Customers' racks plug into the deck of a carrier, and this piece is the pocket they plug into. There are six in each deck, so 900 a year.

The rack's post is 48 mm square with slightly rounded corners, and reaches 50 mm below its shoulder. It is pulled down by an M16 bolt through a separate floor plate, 6.35 mm thick, that closes the pocket 6 mm above its lower end. Four pockets stand in corners between 60.3 mm deep deck rails, two against a single rail. The deck's top is 65.1 mm above the rails' underside, and nothing may hang below that.

The shoulder can bring a quarter of 3,000 kg, 7.4 kN, onto the rim. Hands reach in, and rain falls in.

The post asks for a square hole a little over 48 mm. Square tube of 57.15 mm with a 4 mm wall has 49.15 mm inside: 1.15 mm of play, enough for a coated pocket and a rack that isn't quite true. That is at nominal size. Ordinary welded tube may be 0.57 mm small outside and 0.4 mm too thick in each wall, which together take 1.37 mm, and its weld seam stands up inside: the post could jam. So the tube must be ordered in S355 with the inside seam trimmed flush and at least 48.5 mm clear between the walls, and each sawn piece must pass a 48.5 mm square gauge with the post's rounded corners before it is welded in. The floor plate is drawn 48.9 mm square and wouldn't enter the tightest of these tubes, so it must be cut to 48.2 mm. Then I only saw the tube, and no machining is needed.

It is 70.1 mm long. The lower end is level with the rails' underside, and the rim stands 5 mm above the deck, so the post's shoulder sits on the tube and not on the deck plate. From the rim down to the floor plate there are 57.7 mm, so the 50 mm post doesn't touch bottom before its shoulder seats.

The load is light for it: 7.4 kN on about 820 mm² of wall is 9 MPa. The sawn edges are tumbled before welding, because people reach in.

CAD program (build123d, mm):

```python
"""Recess tube."""

from build123d import *

T5 = 4.76
DECK_Z = 510
RAIL = 60.325
RAIL_R = 6
DECK_UNDER = DECK_Z - T5 - RAIL
RECESS, RECESS_WALL, RECESS_PROUD = 57.15, 4, 5


def square_tube(plane, size, wall, radius=RAIL_R):
    with BuildSketch(plane, mode=Mode.PRIVATE) as section:
        RectangleRounded(size, size, radius)
        RectangleRounded(size - 2 * wall, size - 2 * wall, radius - wall, mode=Mode.SUBTRACT)
    return section.sketch


RECESS_H = DECK_Z + RECESS_PROUD - DECK_UNDER

with BuildPart() as part:
    extrude(square_tube(Plane.XY, RECESS, RECESS_WALL), amount=RECESS_H)

result = part.part
```
